On top of a gimbal's pan joint sits a driver board that has to stay dry. The cover stands on a 2 mm aluminium plate; measure up from that plate's top face, on the pan axis. A 1 mm gasket, 45 mm outside and 31 inside, lies between and is squeezed to 0.8. The board is 30 mm across, and its sockets and cable loop reach 11.6 high. A 2.6 mm cable comes in from the side at 0°, 6.6 high, through a rubber bung for a 7 mm hole, which needs about 7 mm of wall. The plate is tapped M2.5 at 90°, 210° and 330°, seen from below, on a 38 mm circle. Nothing may stick out beneath it, because a motor housing lies there. The ceiling is 16 mm up and moves a little on soft mounts. Rain, -10 to 40 °C. 120 a year.

A small closed cup with a side hole is quick to print in PA12 powder, and 120 a year don't pay for a mould. It matches the gasket: 45 mm outside, 31 mm inside. That makes the side wall 7 mm thick, which does two more jobs. It grips the cable bung over its length, and it surrounds the 5.6 mm screw heads with 0.7 mm to spare on each side.

The inside clears the cable loop by 0.5 mm. With a 1.4 mm roof the top is at 13.5, so 2.5 mm remains for the mounts to move.

The screws need care, since the plate is only 2 mm thick. I sink their countersunk seats 5.1 mm below the cover's top. A standard 10 mm screw then fills 1.6 mm of the plate's thread and ends 0.4 mm short of its underside.

CAD program (OpenSCAD, mm):

```openscad
// Pan cover, on the pan axis. z = 0 is the plate's underside and z points down, so a height h over the plate's top face is z = -2 - h; x points to where the cable enters.

$fn = 96;
eps = 0.01;

CLEAR_2_5 = 2.9;  // clearance hole
GASKET_SQUEEZED = 0.8;
BUNG_D = 7;
BOARD_T = 1.6;
MOUNT_T = 2;
JOINT_D = 45;
COVER_Z = -15.5;
JOINT_CIRCLE = 38;
DRIVER_Z = -7.8;
DRIVER_ROOM = 31;
COVER_SCREW_Z = -10.4;

// The hole for an ISO 10642 screw, whose head lies flush with z = 0, with room for the head above it.
module countersunk(size, clear, depth, room) {
    head = 1.12 * size;
    shank = clear / 2;
    rotate_extrude()
        polygon([
            [0, -depth], [shank, -depth], [shank, shank - head],
            [head, 0], [head, room], [0, room]
        ]);
}

// A joint's cover, which lies on a gasket behind a carrier of that thickness.
module cover_body(carrier, screws_z) {
    top = -carrier - GASKET_SQUEEZED;
    difference() {
        rotate_extrude()
            polygon([
                [0, COVER_Z], [JOINT_D / 2 - 0.4, COVER_Z],
                [JOINT_D / 2, COVER_Z + 0.4], [JOINT_D / 2, top], [0, top]
            ]);
        translate([0, 0, COVER_Z + 1.4])
            cylinder(d = DRIVER_ROOM, h = -COVER_Z - 1.4);
        for (a = [90, 210, 330])
            rotate([0, 0, a])
                translate([JOINT_CIRCLE / 2, 0, screws_z])
                    rotate([180, 0, 0])
                        countersunk(2.5, CLEAR_2_5, 10, screws_z - COVER_Z + eps);
    }
}

difference() {
    cover_body(MOUNT_T, COVER_SCREW_Z);
    // cable entry
    translate([DRIVER_ROOM / 2 - 1, 0, DRIVER_Z - BOARD_T / 2])
        rotate([0, 90, 0])
            cylinder(d = BUNG_D, h = 9);
}
```
